Water must not enter a solar connector along its cable or round this part, at -40 to 85 °C, on any jacket from 5 to 7 mm. It sits in an 11 mm mouth in the connector's body whose floor, round a hole of about 9 mm, is the datum; a spigot of 11 mm outside and about 9.8 mm inside comes down to 2.5 mm above that floor, and from there a ring of fingers with a 9.6 mm bore surrounds it as far as jaws that begin 12.5 mm from the floor. The fingers close by about 1.3 mm a side near the jaws, and before that a contact measuring 5.9 mm over sharp barbs has to pass through unhindered.

There are two leak paths, so the part has a head for one and a sleeve for the other. Silicone stays elastic over the whole temperature range, and compression moulding lets me part it at the head's shoulder, away from the sealing faces.

The head is 11.5 mm across and 3 mm long. The mouth squeezes it radially and the spigot shortens it by a sixth. Its bore widens from 8.2 to 9.6 mm, which gives the rubber room to bulge inward.

The sleeve is 9.6 mm outside and ends 12.4 mm from the floor, just short of the jaws. Its last 5 mm has a 6.8 mm bore, wide enough for the barbs to pass. On a 5 mm jacket the closing fingers take about a quarter of its 1.4 mm wall. A 7 mm jacket stretches it slightly from the start.

The part in FreeCAD (millimetres):

```python
"""Cable seal. A sleeve whose head is squeezed onto the floor of the housing's mouth, at x = 0"""

import FreeCAD as App
import Part
from FreeCAD import Vector

GLAND_D = 11
PLAY = 0.3  # the head's leading end is this much narrower than the mouth, so that it enters
LEAD_IN = 0.4
SEAL_BORE, SEAL_D, SEAL_L, SEAL_BAND = 6.8, 9.6, 12.4, 5  # for cable jackets of 5 to 7
SEAL_HEAD_BORES, SEAL_HEAD_D, SEAL_HEAD_L = (8.2, 9.6), 11.5, 3  # the spigot squeezes the head by a sixth, and it bulges inward


def half_section(*rows):
    """The face between the X axis and an outline of (x, diameter) rows, to revolve."""
    points = [Vector(rows[-1][0], 0, 0)]
    points += [Vector(x, d / 2, 0) for x, d in reversed(rows)]
    points += [Vector(rows[0][0], 0, 0), points[0]]
    return Part.Face(Part.makePolygon(points))


def seal_bore():
    return half_section((-SEAL_L, SEAL_BORE + LEAD_IN), (LEAD_IN - SEAL_L, SEAL_BORE), (SEAL_BAND - SEAL_L, SEAL_BORE),
                        *zip((-SEAL_HEAD_L, 0), SEAL_HEAD_BORES))


seal = half_section((-SEAL_L, SEAL_D), (-SEAL_HEAD_L, SEAL_D), (-SEAL_HEAD_L, SEAL_HEAD_D), (-0.5, SEAL_HEAD_D),
                    (0, GLAND_D - PLAY)).revolve(Vector(0, 0, 0), Vector(1, 0, 0), 360)
seal = seal.cut(seal_bore().revolve(Vector(0, 0, 0), Vector(1, 0, 0), 360))

result = seal
Part.show(result)
```
